Each arm of a toy robot turns on a hollow peg that stands out from the body. This piece keeps the arm on the peg. A child fits it by hand, and a firm pull on the arm should release it before anything breaks.

Measured along the peg's axis from its outer end, inward:
- Peg: 8.6 mm outside, 5 mm bore, 16.8 mm deep. Behind that the bore opens into a hollow of about 10 mm.
- Arm: turns round the peg. Its outer side has a recess 11.2 mm across and 1.2 mm deep, whose floor is level with the peg's end and has an 8.8 mm hole.
- The arm swings through about 113 degrees and must not be clamped.
- The outside should be a flat round face, about flush with the arm.
- Two arms per robot, so 200,000 a year.

A screw would need a tool and a thread, so the cap snaps through the peg. Its head is 10.4 mm across and 1.2 mm thick. It overlaps the arm's hole by 0.8 mm all round and rests on the peg's end, which leaves the arm free to turn.

Two legs reach through the bore and catch behind it with barbs 0.3 mm high. They are 3.4 mm wide and 1.55 mm thick, and bend over about 9.5 mm. The barbs' corners have the furthest to move in the round bore: √(2.8² − 1.7²) − √(2.5² − 1.7²) = 0.39 mm. That strains the legs by 1.5 × 1.55 × 0.39 / 9.5² = 1.0%, while ABS takes about 2% once and 1.2% again and again. Barbs of 0.5 mm on legs of 8.5 mm would have to move 0.64 mm, and strain them by 2.1%.

The barbs' back faces are ramps of 30 degrees, meant to let a firm pull draw the legs in instead of shearing them. Handbooks give a friction of about 0.6 to 0.8 for ABS on ABS. A ramp of 60 degrees lets go only below 1 / tan 60° = 0.58, so it could lock until the legs break; one of 30 degrees lets go below 1 / tan 30° = 1.7. The barbs bear on their corners, which lowers that limit: only √(2.5² − 1.7²) / 2.5 = 0.73 of the bore's push bends the legs there, and the corners slide in at atan(tan 30° / 0.73) = 38 degrees. This leaves 0.73 × cos 30° / sin 38° = 1.0, still above 0.8. The release force is to be tested.

The mould parts along the legs, which puts barbs and slot in line of draw. A slide forms a hole in the head that cores the thick stem.

The part in build123d (millimetres):

```python
"""Shoulder cap. Its two legs reach through the peg and catch behind it, on ramps of 30 degrees. z runs outward from the peg's end, so the legs lie at negative z"""

import math
from build123d import *

DRAFT = math.tan(math.radians(0.75))  # of the slot between the legs
FIT = 0.1  # between the legs and the peg's bore, all round
NECK_RING = 9
ARM_X = 31.7
PEG_BORE = 5
PEG_FOOT = 21.7
CAP_BARB, CAP_STEM = 0.3, 7.4  # the shoulder cap: its barbs, and its stem down to the legs
SHOULDER = dict(d=16, w=16, face=10.4, ring=NECK_RING, band=6)  # w: the arm's width along the peg; face: the diameter of the cap's head
FACE_T = 1.2  # thickness of the cap's head
SIDE = Plane.YZ


def outline(corners, inset=0.0):
    """A closed wire of lines and arcs through corners (u, v, radius), moved inward by inset."""
    points = [Vector(c[0], c[1]) for c in corners]
    around = lambda row: zip(row[-1:] + row[:-1], row, row[1:] + row[:1])
    hand = math.copysign(1, sum(b.cross(c).Z for _, b, c in around(points)))
    inward = lambda a, b: Vector(0, 0, hand).cross((b - a).normalized())
    points = [b + (inward(a, b) + inward(b, c)) * (inset / (1 + inward(a, b).dot(inward(b, c)))) for a, b, c in around(points)]
    bends = []
    for (a, b, c), corner in zip(around(points), corners):
        into, out = (b - a).normalized(), (c - b).normalized()
        if len(corner) < 3 or not corner[2]:
            bends.append([b])
            continue
        half = math.radians(into.get_angle(out)) / 2
        radius = max(corner[2] - inset * math.copysign(1, hand * into.cross(out).Z), 0.3)
        run = min(radius * math.tan(half), 0.48 * (b - a).length, 0.48 * (c - b).length)
        bends.append([b - into * run, b + (out - into).normalized() * (run * math.tan(half / 2)), b + out * run])
    edges = []
    for _, bend, following in around(bends):
        edges += [Edge.make_three_point_arc(*bend)] if len(bend) == 3 else []
        edges.append(Edge.make_line(bend[-1], following[0]))
    return Wire(edges)


def lofted(plane, rows, smooth=False):
    """A solid through rows (height over the plane, corners, inset)."""
    return Solid.make_loft([plane.offset(h) * outline(corners, inset) for h, corners, inset in rows], ruled=not smooth)


def prism(plane, corners, start, end, inset=0.0):
    return Solid.extrude(Face(plane.offset(start) * outline(corners, inset)), plane.z_dir * (end - start))


def turned(corners, angle=360, start=0):
    """Corners (radius, z, corner radius) revolved about z."""
    return Solid.revolve(Face(Plane.XZ * outline(corners)), angle, Axis.Z).rotate(Axis.Z, start)


def square(u0, u1, v0, v1, radius=0):
    return [(u0, v0, radius), (u1, v0, radius), (u1, v1, radius), (u0, v1, radius)]


def cap_hole():
    return turned([(0, 1.6 - CAP_STEM), (1.35, 1.6 - CAP_STEM), (1.55, FACE_T - 0.3), (1.9, FACE_T + 0.15), (1.9, 3), (0, 3)])


r, head, barb = PEG_BORE / 2 - FIT, SHOULDER["face"] / 2, PEG_BORE / 2 + CAP_BARB
catch = PEG_FOOT - ARM_X - SHOULDER["w"] / 2 + FACE_T - 0.05
legs = [(r + 0.12, 0), (r, catch), (barb, catch - 0.7), (barb, catch - 1), (r - 0.4, catch - 2.8), (0, catch - 2.9)]
with BuildPart() as cap:
    with BuildSketch(Plane.XZ):
        add(Face(outline([(0, FACE_T + 0.1), (head - 0.05, FACE_T, 0.4), (head, 0.05), *legs])))
    revolve(axis=Axis.Z)
    add(lofted(SIDE, [(x, square(-0.85, 0.85, catch - 4, -CAP_STEM, 0.8), -abs(x) * DRAFT) for x in (-4, 0, 4)]), mode=Mode.SUBTRACT)
    add([prism(Plane.XZ, [(way * 2.6, 0.7 - CAP_STEM), (way * 1.7, -1.8 - CAP_STEM), (way * 1.7, catch - 4), (way * 4, catch - 4), (way * 4, 0.7 - CAP_STEM)], -4, 4) for way in (1, -1)], mode=Mode.SUBTRACT)
    add(cap_hole(), mode=Mode.SUBTRACT)

result = cap.part
```
